Requirements for the link between the roll and pitch motors of a small camera gimbal. The pitch axis is z; the camera turns below z = 0.

- Pitch motor: 16 mm across, seated at z 7.2 and facing down; two M1.6 screws at x ±4; leads through the centre and at x 3, y 5.
- Roll motor's rotor: bolts on at the plane x = 18.2, axis along x at z -7.3; two M1.6 screws 4 mm above and below it. Nothing may pass that plane.
- A harness comes through the roll axis and goes on to the pitch motor's far side.
- Pitch stops on the camera end at z -0.2, 8.7 to 10.7 mm from the axis. Meet them with faces 1.4 mm either side of the +x line.
- Roll stops lie 9.4 to 11.3 mm from the roll axis and reach past the rotor's plane to x = 16.8. Meet them with faces 1.4 mm either side of the line toward -z.
- The camera drum is 22 mm across and ends at z -1. At the pitch stop its lens barrel comes to x = 15.
- Torque: 12 mN m peak. Quantity: 50,000 a year.

Two motor seats at right angles must stay true to each other in a part about 30 mm long. Die-cast aluminium A380 does that with walls of about 2 mm, and casts the stops in one piece with it.

A cup round the pitch axis, 21.2 mm outside with a 16.8 mm mouth, houses the pitch motor. From it a short arm runs to a flat foot at x = 18.2 for the roll rotor. The foot is 1.8 mm thick at its axis, so its inner face stands at 16.4, clear of the drum's 11 mm radius and 1.4 mm from the lens barrel at its stop. The lower rotor screw comes between them: the face stands at 16.5 there, and a pan head 1.3 mm high leaves the barrel only 0.2 mm. Fit no higher head, and check this gap on the first castings. The arm is cored out, 5.2 x 12.8 mm, to keep the section thin and light.

A lug on the cup's rim, 2.8 mm wide and 0.8 high, overlaps the camera's stops by 0.6 mm and clears the drum by 0.2 mm. A finger of the same width on the foot reaches 11.2 mm from the roll axis and overlaps the roll stops by 1.4 mm. At about 10 mm, 12 mN m loads either with 1.2 N.

Holes of 3.6 mm in the foot and the arm lead the harness round the corner. Above a straight land of 1.4 mm at its mouth, the cup's outside tapers 5° for the die. The foot's outer face has no draft, so a slide drawn along x must form it.

The model, in CadQuery:

```python
"""Roll yoke."""

import math
import cadquery as cq

SIDES = (-1, 1)  # the two signs of a mirrored pair
PITCH_X = -98
GIMBAL_MOTOR, GIMBAL_MOTOR_LENGTH, GIMBAL_BOLT, GIMBAL_HOLE, GIMBAL_WALL, GIMBAL_GAP = 16, 7.5, 4, 1.8, 1.8, 0.3
ROLL_FACE = -79.8
PITCH_FACE = 7

GIMBAL_BOLTS = [(GIMBAL_BOLT * side, 0) for side in SIDES]
HARNESS_HOLE, HARNESS_TURN, YOKE_LAND, LEAD_HOLE, STATOR_LEAD = 3.6, 4.4, 1.4, 2, (3, 5)
STOP_HALF = 1.4  # half the width of the fingers that meet the stops


def foot_face(reach, u):
    """The inner face of a yoke's foot, with a degree of draft, at u from the rotor's axis."""
    return reach - GIMBAL_WALL - u * math.tan(math.radians(1))


def yoke(reach, ahead, cup, taper, lug, lug_height, finger):
    """A cup about z for one motor, open at z = 0, and a foot on x = reach for the rotor of the motor before it.
    A lug on the cup's rim stops the next link, and a finger on the foot meets the lugs of the link before."""
    floor, half = GIMBAL_MOTOR_LENGTH - GIMBAL_GAP, GIMBAL_MOTOR / 2 + 0.8
    bolts = [(0, -ahead + u) for u, _ in GIMBAL_BOLTS]

    corners = [(-cup, -cup), (3, -cup), (reach + 3, -half + 0.4), (reach + 3, half - 0.4), (3, cup), (-cup, cup)]
    plan = cq.Sketch().polygon([*corners, corners[0]]).vertices("<X").fillet(cup - 0.1)
    body = cq.Workplane("XY").placeSketch(plan).extrude(YOKE_LAND)
    body = body.union(
        cq.Workplane("XY", origin=(0, 0, YOKE_LAND))
        .placeSketch(plan)
        .extrude(floor + GIMBAL_WALL - YOKE_LAND, taper=taper)
    )

    foot = (
        cq.Workplane("YZ", origin=(reach - 3, 0, 0))
        .polyline([(-half, 0), (0.3 - half, -ahead - half), (half - 0.3, -ahead - half), (half, 0)])
        .close()
        .extrude(3)
        .edges("|X")
        .edges("<Z")
        .fillet(half - 0.4)
    )
    finger_end, finger_root = -ahead - finger, 1 - ahead - half
    stop = cq.Workplane("XY", origin=(reach - 3, 0, finger_end)).box(
        4, 2 * STOP_HALF, finger_root - finger_end, centered=(False, True, False)
    )
    inside = (
        cq.Workplane("XZ")
        .polyline([(foot_face(reach, ahead), 0), (foot_face(reach, -13), -ahead - 13), (0, -ahead - 13), (0, 0)])
        .close()
        .extrude(15, both=True)
    )
    body = body.union(foot).union(stop).cut(inside)

    u0, u1 = lug
    body = body.union(
        cq.Workplane("XY", origin=(u0, 0, -lug_height)).box(
            u1 - u0, 2 * STOP_HALF, lug_height, centered=(False, True, False)
        )
    )
    body = body.cut(cq.Workplane("XY", origin=(reach, 0, 0)).box(10, 60, 60, centered=(False, True, True)))

    body = body.cut(cq.Workplane("XY").circle((GIMBAL_MOTOR + 0.8) / 2).extrude(floor, taper=1.5))
    u0, u1 = half + 2, reach - 2.2
    window = cq.Sketch().rect(u1 - u0, 2 * (half - 2.4)).vertices().fillet(1.5)
    body = body.cut(
        cq.Workplane("XY", origin=((u0 + u1) / 2, 0, 0)).placeSketch(window).extrude(floor, taper=2)
    )

    floor_holes = (
        cq.Workplane("XY", origin=(0, 0, floor - 1))
        .pushPoints(GIMBAL_BOLTS)
        .circle(GIMBAL_HOLE / 2)
        .pushPoints([(0, 0), (reach - HARNESS_TURN, 0)])
        .circle(HARNESS_HOLE / 2)
        .pushPoints([STATOR_LEAD])
        .circle(LEAD_HOLE / 2)
        .extrude(4)
    )
    foot_holes = (
        cq.Workplane("YZ", origin=(reach - 3, 0, 0))
        .pushPoints(bolts)
        .circle(GIMBAL_HOLE / 2)
        .pushPoints([(0, -ahead)])
        .circle(HARNESS_HOLE / 2)
        .extrude(3)
    )
    return body.cut(floor_holes).cut(foot_holes)


ROLL_YOKE = (ROLL_FACE - PITCH_X, PITCH_FACE + GIMBAL_GAP, 10.6, 5)

result = yoke(*ROLL_YOKE, (8.6, 10.6), 0.8, 11.2)
```
